- Closes the outer end of a short cross tube in the side frame of a rubber-track undercarriage.
- The tube is S355, 100 mm wide and 80 mm high outside, with 6 mm walls and 9 mm outer corner radii. It lies level, and its end is cut square.
- A solid flange closes the tube's other end, so this is the only place where gas can leave during welding and water can leave later.
- It carries no load beyond knocks from stones.
- Mud, pressure washing, -20 to 50 °C; the frame is painted after welding.
- 300 a year.

The cap has to cover the tube's bore, leave room for a weld and let the tube breathe. It is laser-cut from 5 mm S355, which welds to the tube without trouble, and tumbled so that paint holds on its edges.

At 94 x 74 mm it stops 3 mm short of the tube's outside all round. Its 6 mm corners share their centres with the tube's 9 mm ones, so that land stays even for a fillet weld. It also laps the bore by 3 mm on every side.

A 6 mm hole lies on the upright centreline, 28 mm below the middle. Its lower edge is 3 mm above the tube's floor, so only a shallow film of water stays behind. The same hole vents the closed tube during welding.

The model, in CadQuery:

```python
"""Stub cap."""

import cadquery as cq

BEAM = 80
BEAM_WALL = 6
CAP_T, CAP_INSET, CAP_R, DRAIN_HOLE = 5, 3, 6, 6
CROSS = 100

result = (
    cq.Workplane("XY")
    .box(CROSS - 2 * CAP_INSET, BEAM - 2 * CAP_INSET, CAP_T)
    .edges("|Z")
    .fillet(CAP_R)
    .faces(">Z")
    .workplane(origin=(0, 0, 0))
    .center(0, BEAM_WALL + DRAIN_HOLE - BEAM / 2)
    .hole(DRAIN_HOLE)
)
```
